This is the outer half of a toy robot's right thigh, which swings 20° either way at the hip and carries the shin at the knee. Datum: the hip axis and the leg's seam plane; "out" is measured from the seam.

- Hip: a fixed nose 7 mm across, from a shoulder 3.0 mm out to its end at 7.5 mm, which has a 0.5 mm chamfer. A screw with a 10 mm washer is tightened onto that end.
- Knee, 46 mm below: the shin's cheek stands 10.25 mm out, is 18 mm across, and has a boss of 4.6 mm on the axis.
- Inner half: two 4.3 mm spigots, 1 mm high, with pilots for 2.3 mm screws, 8.5 mm forward and 13 below, and 9 forward and 27 below.
- A link 6 mm thick swings on the seam, pivoted 12.5 mm behind and 2.5 below hip and knee.
- A cover panel has a 3 mm peg 3 mm behind and 11 below, and two barbed hooks 3.6 mm wide, 20 below, facing away from each other 10.6 mm ahead and 4.5 behind, which catch 6.7 mm out.
- Two 0.8 mm wires pass inside.
- Load: 80 N at the hip nose, 70 N at the knee boss.
- 100,000 a year.

The half has to be a bearing at both ends, a shell between them and a seat for the panel, all drawn one way. I mould it in ABS with 1.6 mm walls.

The hip bore is 7.15 mm and runs from 3.2 to 7.3 mm out. That is 0.2 mm short of the shoulder and of the washer, so the tightened screw can't clamp the thigh. Its lead-in and the nose's chamfer leave 3.4 mm of bearing length, on which 80 N gives 3.4 MPa. The washer lies in a 10.6 mm recess.

At the knee a tongue reaches 10 mm out, 0.25 mm inside the cheek, with a bore of 4.7 mm on the boss. The shell is scooped to clear the round cheek. Slots 3.25 mm deep at the rear let the link swing.

The screw heads seat 2.8 mm out, in wells that the panel covers. The hook pockets go right through their ribs, so the barbs catch on a plain edge and the tool needs no slide.

The model, in build123d:

```python
"""Thigh outer right. X to the rear, Y up from the floor, Z to the robot's left; the hip's axis is at Y = 134, the seam on Z = 0.
Drawn as the left one and mirrored at the end, so that the finished part's "out" is -Z."""

import math
from functools import cache
from build123d import *

WALL = 1.6  # shells
DRAFT, FINE_DRAFT = 1, 0.55  # shells, and the bores and seats that must stay true
PLAY = 0.25  # between mouldings that move on each other
FIT = 0.15
LEAD_IN = 0.5
PEG_PLAY = 0.2  # pegs only locate
CREASE = 1.2  # how far an edge's blend reaches
SMOOTH = 99  # a line of a net that leaves no edge
PIN_DRAFT = 0.7
CLEAR_D = 2.5
HEAD_ROOM_D = 4.8
PILOT_BOSS_D, SEAT_BOSS_D = 4.4, 7
SPIGOT = 1  # the pilot boss enters the other half so far
SEAT = 2.8  # from the parting to the screw's head


def slope(degrees):
    return math.tan(math.radians(degrees))


def box(x0, x1, y0, y1):
    return [(x0, y0), (x1, y0), (x1, y1), (x0, y1)]


def grown(outline, by):
    """An outline moved outward, with mitred corners."""
    points = [Vector(p[0], p[1]) for p in outline]
    area = sum(a.cross(b).Z for a, b in zip(points, points[1:] + points[:1]))
    normals = [(b - a).cross(Vector(0, 0, area)).normalized() for a, b in zip(points, points[1:] + points[:1])]
    moved = [p + (m + n) * (by / (1 + m.dot(n))) for p, m, n in zip(points, normals[-1:] + normals, normals)]
    return [(p.X, p.Y) for p in moved]


def loop(outline, z=0, r=0):
    """A closed wire at height z, its corners rounded by r as far as the sides allow."""
    points = [Vector(p[0], p[1], z) for p in outline]
    if not r:
        return Wire.make_polygon(points)
    arcs = []
    for a, p, b in zip(points[-1:] + points, points, points[1:] + points[:1]):
        u, v = (a - p).normalized(), (b - p).normalized()
        half = math.acos(u.dot(v)) / 2
        reach = min(r / math.tan(half), 0.47 * (a - p).length, 0.47 * (b - p).length)
        arcs.append((p + u * reach, p + (u + v).normalized() * (reach * (1 - math.sin(half)) / math.cos(half)), p + v * reach))
    return Wire([e for arc, after in zip(arcs, arcs[1:] + arcs[:1])
                 for e in (Edge.make_three_point_arc(*arc), Edge.make_line(arc[2], after[0]))])


def prism(outline, z0, z1, lean=DRAFT, r=0):
    """A drafted block: the outline at z0, narrowing toward z1 by lean (widening, if that is negative)."""
    return Solid.make_loft([loop(outline, z0, r), loop(grown(outline, -abs(z1 - z0) * slope(lean)), z1, r)], ruled=True)


def rod(at, d, z0, z1, lean=DRAFT):
    """A drafted boss or hole: d across at z0, narrowing toward z1 by lean."""
    high, foot = abs(z1 - z0), Plane((at[0], at[1], z0), x_dir=(1, 0, 0), z_dir=(0, 0, z1 - z0))
    return Solid.make_cone(d / 2, d / 2 - high * slope(lean), high, foot) if lean else Solid.make_cylinder(d / 2, high, foot)


def turned(profile, at=(0, 0), r=0):
    """A profile of (radius, z) revolved about an axis along Z."""
    return Solid.revolve(Plane.XZ * Face(loop(profile, r=r)), 360, Axis.Z).moved(Pos(*at))


def lead_in(at, d, z, way, wide=LEAD_IN):
    """The chamfer at the mouth of a hole that begins at z and runs that way along Z."""
    return rod(at, d + 2 * wide + 0.2, z - 0.1 * way, z + (wide + 0.2) * way, 45)


def skirted(top, leans, floor):
    """A net with a drafted skirt down to the floor. leans: at its first row, last row, first column and last column."""
    columns = [list(c) for c in zip(*top)]
    middle = sum((p for row in top for p in row), Vector()) / (len(top) * len(columns))
    sides = []
    for line, lean in zip((top[0], top[-1], columns[0], columns[-1]), leans):
        normals = [(b - a).cross(Vector(0, 0, 1)).normalized() for a, b in zip(line, line[1:])]
        out = math.copysign(1, sum(n.dot(p - middle) for n, p in zip(normals, line)))
        sides.append([Vector(p.X, p.Y, floor) + (m + n) * (out * (p.Z - floor) * slope(lean) / (1 + m.dot(n)))
                      for p, m, n in zip(line, normals[:1] + normals, normals + normals[-1:])])
    first, last, left, right = sides

    def corner(p, a, b):
        foot = Vector(p.X, p.Y, floor)
        return foot + ((a + b) / 2 - foot) * (1 + 0.2 * (a - b).length / ((a - foot).length + (b - foot).length))

    return [[corner(top[0][0], first[0], left[0]), *first, corner(top[0][-1], first[-1], right[0])],
            *([a, *row, b] for a, row, b in zip(left, top, right)),
            [corner(top[-1][0], last[0], left[-1]), *last, corner(top[-1][-1], last[-1], right[-1])]]


def inset(net, wall):
    """The top of a skirted net, moved in by wall with mitred creases."""
    def moved(i, j):
        p, rim = net[i][j], lambda a, b: a in (0, len(net) - 1) and b in (0, len(net[0]) - 1)
        normals = [(net[i + a][j] - p).cross(net[i][j + b] - p).normalized() for a in (-1, 1) for b in (-1, 1) if not rim(i + a, j + b)]
        normals = [n * math.copysign(1, n.Z) for n in normals]
        shift = sum(normals, Vector()).normalized()
        for _ in range(12):
            shift += sum((n * (1 - n.dot(shift)) for n in normals), Vector()) / len(normals)
        return p - shift * wall

    return [[moved(i, j) for j in range(1, len(net[0]) - 1)] for i in range(1, len(net) - 1)]


def spans(lines, blends):
    """One direction of a net, cut into straight runs and the blends between them."""
    blends, runs = (0, *blends, 0), []
    for i, (a, b) in enumerate(zip(lines, lines[1:])):
        length = sum((p - q).length for p, q in zip(a[1:-1], b[1:-1])) / (len(a) - 2)
        start, end = blends[i] / length, blends[i + 1] / length
        if start + end > 0.85:
            start = start if start < 0.3 else 1 - end if end < 0.3 else 0.5
            end = 1 - start
        runs.append((i + start, i + 1 - end))
    out = []
    for i, (start, end) in enumerate(runs):
        out += [(runs[i - 1][1], i, start)] * bool(blends[i]) + [(start, end)] * (end - start > 1e-6)
    return out


def hull(rows, row_blends, column_blends, leans, side=1, wall=0, floor=None):
    """Half a sculpted body, lofted over rows of (x, y, height) and drafted down to the parting.
    Each row and column is a crease with its blend, or SMOOTH. With wall: the room inside, which reaches past the parting."""
    net = skirted([[Vector(*p) for p in row] for row in rows], leans, 0)
    along, across = spans(net, row_blends), spans(list(zip(*net)), column_blends)
    floor = -(wall > 0) if floor is None else floor
    net = skirted(inset(net, wall), leans, floor)

    def point(s, t):
        i, j = min(int(s), len(net) - 2), min(int(t), len(net[0]) - 2)
        a, b = (net[k][j] + (net[k][j + 1] - net[k][j]) * (t - j) for k in (i, i + 1))
        p = a + (b - a) * (s - i)
        return p.X, p.Y, p.Z * side

    faces = [Face.make_bezier_surface([[point(s, t) for t in v] for s in u]) for u in along for v in across]
    rim = [Edge.make_bezier(*(point(s, t) for t in v)) for s in (0, len(net) - 1) for v in across]
    rim += [Edge.make_bezier(*(point(s, t) for s in u)) for t in (0, len(net[0]) - 1) for u in along]
    return Solid(Shell([*faces, Face(Wire.combine(rim)[0])]))


def cored(rooms, ribs=()):
    """What the core takes out of a shell: its rooms, less the ribs and bosses that stand in them."""
    room = rooms[0].fuse(*rooms[1:]) if rooms[1:] else rooms[0]
    return room.cut(*ribs) if ribs else room


def post(at, d, side, top=-2):
    """A boss that grows from the shell's wall and ends at top, measured from the parting."""
    return rod(at, d, side * top, side * 40, -PIN_DRAFT)


def web(outline, side, top=-2):
    return prism(outline, side * top, side * 40, -0.6)


def screw_way(at, side):
    """The well that a screw drops into, its seat, and the socket for the other half's spigot."""
    socket = PILOT_BOSS_D / 2 + 0.1
    profile = [(0, -1), (socket, -1), (socket, SPIGOT), (CLEAR_D / 2, SPIGOT), (CLEAR_D / 2, SEAT), (HEAD_ROOM_D / 2, SEAT),
               (HEAD_ROOM_D / 2 + 0.4, 40), (0, 40)]
    return turned([(r, side * z) for r, z in profile], at)


LEG_X = 27.5  # the seam of each leg from the robot's middle
HIP = (0, 134)
KNEE = (0, 88)
LINK_HALF = 3
HIP_NOSE_D = 7
HIP_WASHER_D = 10
HIP_STEP = 30.5
HIP_END = 35
THIGH_OUTER = [(144.8, 144.8, -8, 8, 7), (140, 140, -16.5, 14.5, 8), (120, 120, -20, 16, 11.3), (95, 101, -21, 13.3, 14.5),
               (88, 95.5, -18.5, 12.6, 14.5)]
THIGH_INNER = [(144.8, 144.8, -8, 8, 7.8), (140, 140, -16.5, 14.5, 8), (120, 120, -20, 16, 8), (117, 117, -20.1, 15.6, 13.8),
               (108, 110, -20.5, 14.6, 16.6), (95, 101, -21, 13.3, 17), (88, 95.5, -18.5, 12.6, 17)]
TONGUE, TONGUE_HALF = [(-12.6, 99), (-12.6, 83.5), (-5, 77.5), (5, 80), (9, 86), (9, 99)], 10
THIGH_SCREWS, PANEL_PEG, PEG_D = [(-8.5, 121), (-9, 107)], (3, 123), 3
HOOKS, HOOK_Y, HOOK_CATCH = [(-10.6, -1), (4.5, 1)], 114, 6.7  # the panel's two hooks: each one's face, and the way it looks
HOOK_W, HOOK_T, HOOK_BARB = 3.6, 1.1, 0.5
KNEE_D = 18


@cache
def thigh_body(side, wall=0):
    rows = [[(x, y0 + (y1 - y0) * (x - front) / (rear - front), z)
             for x, z in ((front + (h - 3) * slope(5), h - 3), (front + 4.2, h), (rear - 3.8, h), (rear - (h - 3) * slope(3), h - 3))]
            for y0, y1, front, rear, h in (THIGH_OUTER if side > 0 else THIGH_INNER)]
    creases = (2, 3, SMOOTH, 2, CREASE) if side > 0 else (2, 3, 0.8, 0.8, 2, 2, CREASE)
    return hull(rows, creases, (CREASE,) * 4, (3, 2, 5, 3), side, wall)


def thigh_half(side, ribs):
    """Its tongue turns between the shin's cheeks; the link shows through a slot at each end."""
    scoop, slot = KNEE_D + 2 * PLAY + 0.2, side * (LINK_HALF + PLAY)
    rooms = [thigh_body(side, WALL), prism(grown(TONGUE, -WALL), -side, side * (TONGUE_HALF - WALL), r=3.4)]
    journal = (PILOT_BOSS_D if side > 0 else SEAT_BOSS_D) + 0.15 + FIT  # the shin's boss, where the bearing begins
    with BuildPart() as half:
        add([thigh_body(side) - rod(KNEE, scoop, side * (TONGUE_HALF - 0.2), side * 20, -8), prism(TONGUE, 0, side * TONGUE_HALF, r=5)])
        add(cored(rooms, [*ribs, rod(KNEE, scoop + 2 * WALL, side * (TONGUE_HALF - WALL - 0.2), side * 20, -8),
                          post(KNEE, journal + 2.6, side, 6)]), mode=Mode.SUBTRACT)
        add([rod(KNEE, journal, side * 5, side * 12, -0.6), lead_in(KNEE, journal + 0.1, side * TONGUE_HALF, -side),
             prism([(-6, 70), (22, 70), (22, 101), (5, 101), (5, 84.5), (-6, 84.5)], -side, slot)], mode=Mode.SUBTRACT)
        add(prism([(6.8, 120.5), (23, 120.5), (23, 147), (13.2, 147), (6.8, 138.4)], -side, slot), mode=Mode.SUBTRACT)
    return half.part


def thigh_flank(y):
    """How far the outer half stands from the seam, under the panel."""
    (y0, *_, h0), (y1, *_, h1) = THIGH_OUTER[1], THIGH_OUTER[3]
    return h0 + (h1 - h0) * (y - y0) / (y1 - y0)


def by_hook(hook, inner, outer, half):
    """An outline that reaches from behind a hook's face to before it."""
    x, way = hook
    return box(*sorted((x - way * inner, x + way * outer)), HOOK_Y - half, HOOK_Y + half)


@cache
def make_thigh_outer_left():
    washer_seat, behind, half_w = HIP_END - LEG_X - 0.2, HOOK_T + HOOK_BARB + 0.2, (HOOK_W + PEG_PLAY) / 2
    thrust = HIP_STEP - LEG_X + 0.2
    ribs = [*(post(p, SEAT_BOSS_D, 1) for p in THIGH_SCREWS), post(PANEL_PEG, PEG_D + 2.6, 1, thigh_flank(PANEL_PEG[1]) - 2.8),
            post(HIP, HIP_WASHER_D + 2.6, 1, thrust), *(web(by_hook(hook, behind + 1.8, 1.9, half_w + 2), 1, HOOK_CATCH) for hook in HOOKS)]
    with BuildPart() as half:
        add(thigh_half(1, ribs))
        add([*(screw_way(p, 1) for p in THIGH_SCREWS), rod(PANEL_PEG, PEG_D + PEG_PLAY, 5, 20, 0)], mode=Mode.SUBTRACT)
        add([prism(by_hook(hook, behind, 0.05, half_w), HOOK_CATCH, 14, -7) for hook in HOOKS], mode=Mode.SUBTRACT)
        add([rod(HIP, HIP_NOSE_D + FIT, thrust - 0.2, 20, FINE_DRAFT), lead_in(HIP, HIP_NOSE_D + FIT, thrust, 1, 0.4),
             rod(HIP, HIP_WASHER_D + 0.6, washer_seat, 20, -1)], mode=Mode.SUBTRACT)
    return half.part


piece = make_thigh_outer_left()
plane = Plane.XY

with BuildPart() as twin:
    add(piece.mirror(plane))

result = twin.part
```
